A depth camera in the base of a restaurant robot looks out through this window, which keeps spilled drinks and wiping cloths away from it. The window closes an opening in a 3 mm cover. Seen from straight ahead, the opening is 73.7 × 17 mm with round ends, centred 143.4 mm right of the robot's middle and 262 mm above the floor. The cover is curved there, with a 157 mm radius about an upright axis 77 mm right of the middle, and it faces about 26 degrees outward. Over the inboard 7 mm of the opening it runs on flatter, with a 487 mm radius. Round the opening it has a recess 1 mm deep. The camera works in infrared; its lenses lie 10 mm behind the cover's skin and should not be noticed by guests. The window carries no load. 1,500 a year.

The camera needs infrared and the guests should see only a dark pane, so the material is polycarbonate, black to the eye and clear to infrared. The pane follows a curved cover, which a flat cut sheet would not, so it is injection moulded.

It is a plug with a rim behind. The plug fills the opening with about 0.15 mm of play at its outboard end and 0.5 mm at its inboard end, which lies 36 mm further ahead and so loses more to the draft; the rim covers that gap from behind. The plug's face lies level with the floor of the recess, 1 mm below the skin. The rim reaches 3 mm further all round and is 1.2 thick; it lies against the inside of the cover and takes the adhesive tape. The pane is therefore 3 + 1.2 − 1 = 3.2 mm thick and follows the cover's curve on both faces.

Although the cover faces outward, the plug's edges run straight ahead, as the opening's do. The mould can then open in one direction, with 0.6 degrees of draft on those edges.

The model, in build123d:

```python
"""Visor window right."""

from functools import cache
from math import asin, atan2, cos, degrees, pi, radians, sin, sqrt, tan
from build123d import *

WALL = 3
LENS_PLAY = 0.1
LENS_RIM = 3
LENS_RIM_T = 1.2
SUNK = 1
WIDTH, LENGTH = 525, 558
PLAN_R, CORNER_R = 500, 170
BAND_Z = 200
DECK_TOP = 283
DECK_SKIN = [(12, BAND_Z), (13.5, DECK_TOP, 3.6)]
EYE_ANGLE, EYE_Z, EYE_W, EYE_H = 26, 262, 82, 17  # depth camera windows in the visor


def runs(corners, inset=0, closed=True):
    """The lines and tangent arcs round corners (u, v, radius), moved inset to their left: (start, end, centre, degrees)."""
    points, turns = [Vector(c[0], c[1]) for c in corners], []
    for k, point in enumerate(points):
        come = (point - points[k - 1]).normalized() if closed or k else (points[1] - point).normalized()
        go = (points[(k + 1) % len(points)] - point).normalized() if closed or k < len(points) - 1 else come
        angle = atan2(come.cross(go).Z, come.dot(go))
        left, hand = Vector(-come.Y, come.X), 1 if angle > 0 else -1
        point += (left + Vector(-go.Y, go.X)) * (inset / (1 + come.dot(go)))
        radius = max(corners[k][2] - hand * inset, 0.4) if len(corners[k]) > 2 else 0
        reach = radius * tan(abs(angle) / 2)
        turns.append((point - come * reach, point + go * reach, point - come * reach + left * hand * radius, degrees(angle)))
    found = []
    for k, (start, end, centre, angle) in enumerate(turns):
        if (end - start).length > 1e-5:
            found.append((start, end, centre, angle))
        if (closed or k < len(turns) - 1) and ((after := turns[(k + 1) % len(turns)][0]) - end).length > 1e-5:
            found.append((end, after, None, 0))
    return found


def edge(run, place=lambda point: point):
    start, end, centre, angle = run
    if centre is None:
        return Edge.make_line(place(start), place(end))
    return Edge.make_three_point_arc(place(start), place(centre + (start - centre).rotate(Axis.Z, angle / 2)), place(end))


def outline(corners, inset=0):
    """The face inside corners (u, v, radius), which run counter-clockwise."""
    return Face(Wire([edge(run) for run in runs(corners, inset)]))


def prism(corners, plane, start, end, inset=0):
    """That face on a plane, drawn out along its normal from start to end."""
    return Solid.extrude(plane.offset(start) * outline(corners, inset), plane.z_dir * (end - start))


def body(corners, skin, wall=0, plane=Plane.XY):
    """A skin (inset, height, radius) swept round an outline and closed at both ends; with wall, the room inside it."""
    side = runs([(-1000, skin[0][1]), *((-s[0], *s[1:]) for s in skin), (-1000, skin[-1][1])], wall, closed=False)[1:-1]
    faces = [Pos(0, 0, end.Y) * outline(corners, -end.X) for end in (side[0][0], side[-1][1])]
    for start, end, centre, angle in runs(corners):
        way = (end - start).normalized().rotate(Axis.Z, -angle / 2)
        for run in side:
            line = edge(run, lambda p: start + Vector(way.Y, -way.X) * p.X + Vector(0, 0, p.Y))
            faces.append(Face.extrude(line, end - start) if centre is None else Face.revolve(line, abs(angle), Axis(centre, (0, 0, angle))))
    return plane * Solid(Shell(faces)).fix()


def rectangle(x0, y0, x1, y1, radius=None):
    return [(x, y, radius) if radius else (x, y) for x, y in ((x0, y0), (x1, y0), (x1, y1), (x0, y1))]


def slot(length, width):
    return rectangle(-length / 2, -width / 2, length / 2, width / 2, width / 2)


FRONT = Plane.XZ  # (x, z), drawn out toward the front


def three_arc_plan():
    """Corner points of the base's plan, and the centre of its corner arc."""
    side, end, reach = Vector(WIDTH / 2 - PLAN_R, 0), Vector(0, LENGTH / 2 - PLAN_R), PLAN_R - CORNER_R
    chord = end - side
    centre = (side + end) / 2 + Vector(-chord.Y, chord.X).normalized() * sqrt(reach**2 - chord.length**2 / 4)
    a, b = asin(centre.Y / reach), asin(centre.X / reach)
    tip = centre + Vector(CORNER_R / cos((pi / 2 - a - b) / 2), 0).rotate(Axis.Z, degrees(pi / 2 + a - b) / 2)
    half = [(side.X + PLAN_R / cos(a), 0, PLAN_R), (tip.X, tip.Y, CORNER_R), (0, end.Y + PLAN_R / cos(b), PLAN_R), (-tip.X, tip.Y, CORNER_R)]
    return half + [(-x, -y, r) for x, y, r in half], centre


PLAN, CORNER = three_arc_plan()


def shifted(corners, du, dv):
    return [(c[0] + du, c[1] + dv, *c[2:]) for c in corners]


EYE = shifted(slot(EYE_W * cos(radians(EYE_ANGLE)), EYE_H), 0, EYE_Z)
EYE_X = CORNER.X + (CORNER_R - DECK_SKIN[1][0] - 5) * sin(radians(EYE_ANGLE))


@cache
def deck_body(wall):
    return body(PLAN, DECK_SKIN, wall)


def lens(skin, corners, plane, start, end, sunk=0):
    wall = plane.to_local_coords((prism(corners, plane, start, end) & skin(0)) - skin(WALL + LENS_RIM_T)).bounding_box()
    draft = [(LENS_PLAY, wall.min.Z - 1), (LENS_PLAY + (wall.size.Z + 2) * tan(radians(0.6)), wall.max.Z + 1)]
    with BuildPart() as part:
        add(body(corners, draft, 0, plane) & skin(sunk))
        add(prism(corners, plane, start, end, -LENS_RIM) & skin(WALL))
        add(skin(WALL + LENS_RIM_T), mode=Mode.SUBTRACT)
    return part.part


@cache
def make_visor_window_right():
    return lens(deck_body, shifted(EYE, EYE_X, 0), FRONT, 200, 300, SUNK)


result = make_visor_window_right()
```
